Design the sliding half of a clutch that couples a gear to a 21.96 mm shaft for up to 40 N·m, and lets go when a hand lever pushes it away; two are needed a year, and they run in grease. Measured inboard from the gear's face, a 6 mm key lies from 1 to 15 mm and stands 2.5 mm proud of the shaft, another wheel's rim fills 4 to 14 mm down to 18.5 mm from the shaft's axis, and a spring 26 mm across stands on a shaft collar at 28.7 mm and pushes with 36 to 43 N. The lever's 4 mm pin stands on a spindle head whose face is 22 mm from the axis; the pin ends 16.5 mm from the axis, and its inboard side moves from 14.4 to 18.6 mm; the gear has six pockets 32.5° wide and 3 mm deep, which reach out to 19 mm from the axis, round a bush 22.54 mm across.

Torque, a sliding fit and a tight space settle this part. It is turned from pre-hardened 42CrMo4, so no later hardening distorts the 22.02 mm bore; then the dogs are milled and the keyway is broached.

The body is 32 mm across, which passes under the neighbouring rim and the pin's tip. Behind the rim a flange grows to 42 mm, and the pin overlaps it by up to 4.5 mm. Its face lies 0.2 mm from the resting pin.

Six dogs, 2.5 mm deep and 27.5° wide, leave 5° of play, so they drop in within 55° of turn. They are relieved to 23.2 mm inside, to clear the bush. If all share, each carries 40 / 0.0138 / 6 = 483 N. The key's flank sees 40 N·m / 12.2 mm / 20 mm² = 164 MPa at peak. A pocket of 26.6 mm, 1.8 mm deep, centres the spring.

CAD program (FreeCAD, mm):

```python
"""Dog sleeve. Its six dogs find the gear's pockets within 55 degrees of the shaft's turn.

z runs outboard along the shaft's axis, with the gear's face at z = 9: a place that the brief measures inboard from that face is at 9 less its distance.
"""

import math
import FreeCAD as App
import Part
from FreeCAD import Vector

DOG_KEY = (6, 14, 1)
GEAR_FACE = (9, 19)
DOGS = 6
DOG_PLAY = 5
DOG_DEPTH = 2.5
DOG_D = (23.2, 32)
DOG_FLANGE_D = 42
DOG_FLANGE = (-8.1, -5.6)
SPRING_POCKET_D, SPRING_FLOOR = 26.6, DOG_FLANGE[0] + 1.8  # the spring stands in a pocket of the sleeve, which keeps it clear of solid when released
DOG_SLEEVE = [(22.02, SPRING_FLOOR, 0.4), (SPRING_POCKET_D, SPRING_FLOOR), (SPRING_POCKET_D, DOG_FLANGE[0], 0.3), (DOG_FLANGE_D, DOG_FLANGE[0], 0.3), (DOG_FLANGE_D, DOG_FLANGE[1], 0.3), (DOG_D[1], DOG_FLANGE[1]),
              (DOG_D[1], GEAR_FACE[0] + DOG_DEPTH, 0.3), (DOG_D[0], GEAR_FACE[0] + DOG_DEPTH, 0.2), (DOG_D[0], GEAR_FACE[0] - 0.3), (22.02, GEAR_FACE[0] - 0.3)]


def section(profile):
    """The corners (radius, z) of a half section, with its chamfers cut."""
    spots, out = [Vector(p[0] / 2, 0, p[1]) for p in profile], []
    for k, (p, spot) in enumerate(zip(profile, spots)):
        out += [spot + (spots[j % len(spots)] - spot).normalize() * p[2] for j in (k - 1, k + 1)] if len(p) > 2 else [spot]
    return out


def spin(profile):
    points = section(profile)
    half = Part.Face(Part.makePolygon(points + points[:1]))
    return half.revolve(Vector(0, 0, 0), Vector(0, 0, 1), 360)


KEY_DEPTHS = {5: (3, 2.3), 6: (3.5, 2.8)}  # DIN 6885: in the shaft, in the hub


def key_roof(key, d):
    return d / 2 + KEY_DEPTHS[key[0]][1]


def keyway(key, d, play=0.0):
    width = key[0] + play
    return Part.makeBox(key_roof(key, d), width, 200, Vector(0, -width / 2, -100))


def dog_gap(inner, outer):
    """The room between two dogs, on +x; its flanks point at the axis."""
    half = 90 / DOGS + DOG_PLAY / 4
    points = [Vector(x, s * x * math.tan(math.radians(half)), GEAR_FACE[0]) for x, s in ((inner, -1), (outer, -1), (outer, 1), (inner, 1))]
    return Part.Face(Part.makePolygon(points + points[:1])).extrude(Vector(0, 0, DOG_DEPTH))


SLEEVE_GAP = (DOG_D[0] / 2 - 3.2, DOG_D[1] / 2 + 3)

sleeve = spin(DOG_SLEEVE)
gap = dog_gap(*SLEEVE_GAP)
for k in range(DOGS):
    sleeve = sleeve.cut(gap.rotated(Vector(0, 0, 0), Vector(0, 0, 1), k * 360 / DOGS))
sleeve = sleeve.cut(keyway(DOG_KEY, 22, 0.06))

result = sleeve
Part.show(result)
```
